A welded stand for a laboratory machine has four legs of 60 mm square tube. This piece ties two neighbouring legs together near the floor, and we need 80 a year.

- The legs' facing sides are 986 mm apart.
- A sheet metal cover closes that side of the stand. Its lower edge is held by three M5 screws on the outer face, at mid height: one at the middle and one 440 mm to each side.
- On two sides of the stand, cross tubes meet the inner face 200 mm to each side of the middle. With the electrical equipment on them, they bring at most 35 kg to each tie.
- The outer face must be flush with the legs.
- Dry indoor air.

The equipment hardly loads this tie: 175 N at each cross tube, 293 mm from the leg, gives about 3 MPa in a 60 x 60 x 5 mm tube. The size follows from the legs instead. With the same 60 mm section, both faces come flush with the legs.

It is S235 square tube sawn square to 986 mm, so it fits between the legs without mitres.

The 5 mm wall gives an M5 screw six turns of thread, so the cover needs no nuts or inserts. The three holes go through the outer wall only and are tapped after welding, because the heat moves the frame.

The part in build123d (millimetres):

```python
"""Low rail."""

from build123d import *

TUBE, TUBE_WALL, TUBE_R, STAND = 60, 5, 8, 1106
LOW_RAIL_L = STAND - 2 * TUBE
PANEL_SCREW_X = (-440, 0, 440)
CUT = Mode.SUBTRACT
OUTWARD = Plane.YZ.location


def tube(length, wall=TUBE_WALL, radius=TUBE_R):
    """Square tube along y."""
    with BuildPart() as part:
        with BuildSketch(Plane.XZ):
            RectangleRounded(TUBE, TUBE, radius)
            RectangleRounded(TUBE - 2 * wall, TUBE - 2 * wall, radius - wall, mode=CUT)
        extrude(amount=length / 2, both=True)
    return part.part


with BuildPart() as rail:
    add(tube(LOW_RAIL_L))
    with Locations(OUTWARD), Locations(*[(x, 0, TUBE / 2) for x in PANEL_SCREW_X]):
        Hole(5 / 2, TUBE_WALL)

result = rail.part
```
